Mechanics reach a rover's chain through a round-ended opening, 152 mm wide and 265 mm long, in the 3 mm aluminium cover of an oil-filled case, and this part shuts it. Taking the opening's centre as datum and its length as x, M5 studs stand 7 mm out of the cover at x = 0, 86 mm to each side, and at 45° steps on 86 mm half circles round x = ±56.5 mm; a rubber seal 1.2 mm thick when squeezed lies beneath, 2.5 mm nuts go on top, and the rover's hull is 18 mm from the cover, but a 6 mm stop plate on the hull reaches over the opening's upper end and leaves 12 mm there. It sees oil inside, which stands over about the lower half of the opening and drains by a plug at the bottom of the case, and mud, spray and bare hands outside, with no load beyond the seal's squeeze; 100 are needed a year.

The space and the studs ask for something thin and flat. A 3 mm 5052 plate with the seal and a nut makes 1.2 + 3 + 2.5 = 6.7 mm, which the 7 mm studs just cover. Lifting it off the studs takes 10 mm, and the gap is 12 mm at its narrowest, under the stop plate, so it comes out with the hull in place. The oil must be drained first, or it runs out over the mechanic's hands.

The outline follows the opening 20 mm further out, 192 × 305 mm. The studs then run down the middle of the land, and each 5.5 mm hole keeps 7.25 mm of plate on both sides. The widest gap between studs is about 66 mm, which 3 mm plate bridges without bowing much off the rubber.

It is one laser-cut blank with no bends. The edges are broken on a router, as hands meet them, and then it is powder coated.

CAD program (build123d, mm):

```python
"""Chain hatch."""

import math
from build123d import *

X = Vector(1, 0, 0)
AXLE_Y = 457
AXLE_DROP = 210
AXLE_SPAN = math.hypot(AXLE_Y, AXLE_DROP)
SHEET = 3
CLEAR = {3: 3.4, 4: 4.5, 5: 5.5, 6: 6.6, 8: 9, 10: 11, 12: 12.5, 16: 16.5, 22: 22.5}
PORT_FROM, PORT_R, PORT_LAP = 390, 76, 20


def polar(radius, angle):
    return Vector(radius, 0).rotate(Axis.Z, angle)


HALF_TURNS = [Rot(0, 0, 0), Rot(0, 0, 180)]
PORT_RUN = AXLE_SPAN - PORT_FROM
PORT_STUDS = [turn * Pos(X * run + polar(PORT_R + PORT_LAP / 2, a)) for turn in HALF_TURNS for run, a in [(0, 90), *[(PORT_RUN / 2, a) for a in range(-90, 91, 45)]]]
thick = SHEET
open_middle = False

with BuildPart() as plate:
    with BuildSketch():
        SlotCenterToCenter(PORT_RUN, 2 * (PORT_R + PORT_LAP))
        if open_middle:
            SlotCenterToCenter(PORT_RUN, 2 * PORT_R, mode=Mode.SUBTRACT)
        with Locations(*PORT_STUDS):
            Circle(CLEAR[5] / 2, mode=Mode.SUBTRACT)
    extrude(amount=thick)

result = plate.part
```
